On the side of a robot's turning column, motor leads of 11 and 7 mm run between a motor and the shoulder casting, where passing people and stands can catch them. The guard mounts on three cast posts whose faces lie in one upright plane, each with an M6 thread. From the lowest thread, the second is 77 mm forward and 58 mm up, the third 17 mm forward and 104 mm up. The leads cross level, 26 and 36 mm above the lowest thread, and come within 0.5 mm of the plane of the faces. Higher up, a gap about 25 mm wide between motor and shoulder, 142 mm above the lowest thread, must be covered too. The shoulder's own motor stands out through the plane of the faces, its axis 125 mm forward of the lowest thread and 142 mm up; it is 110 mm square, with 11 mm cut off its corners. Below it a plug of 26 mm crosses the plane too, 109 mm forward and 63 mm up. Allow for a push of 50 N at any edge. Sixty a year, in view of the camera.

Because the posts stand proud of the leads, a flat plate is enough. I cut it by laser from 2 mm DC01, with no bends. Its five-sided outline starts just below the lowest post, widens over the crossing leads and rises to a tip past the gap between motor and shoulder, about 144 × 204 mm in all before its corners are rounded. The upper front edge slopes back and clears the shoulder's motor by about 1.5 mm and its plug by about 2 mm, more than the 0.3 mm that the screws' play can take.

The tip is the weak place, as it stands about 80 mm above the highest screw. A push of 50 N there bends a section about 92 mm wide beside the hole: 50 × 80/61 mm³ = 65 MPa, which the sheet bears without a set.

Three 6.6 mm holes give the M6 screws play for the cast posts. The corners have an 8 mm radius and the edges are tumbled, so that neither sleeves nor leads catch. Black powder coat keeps it out of reflections.

CAD program (OpenSCAD, mm):

```openscad
// Cable guard. x runs forward and y up; the lowest thread lies at (25, 308).

$fn = 96;

eps = 0.01;

CLEAR_M6 = 6.6;  // ISO 273 medium

GUARD_T = 2;
GUARD_R = 8;
GUARD_BOLTS = [[25, 308], [102, 366], [42, 412]];
GUARD = [[122, 366], [62, 450], [8, 496], [-22, 360], [24, 292]];

module outline(points, r) {
    offset(r = r)
        offset(delta = -r)
            polygon(points);
}

difference() {
    linear_extrude(GUARD_T)
        outline(GUARD, GUARD_R);

    for (p = GUARD_BOLTS)
        translate([p[0], p[1], -eps])
            cylinder(d = CLEAR_M6, h = GUARD_T + 2 * eps);
}
```
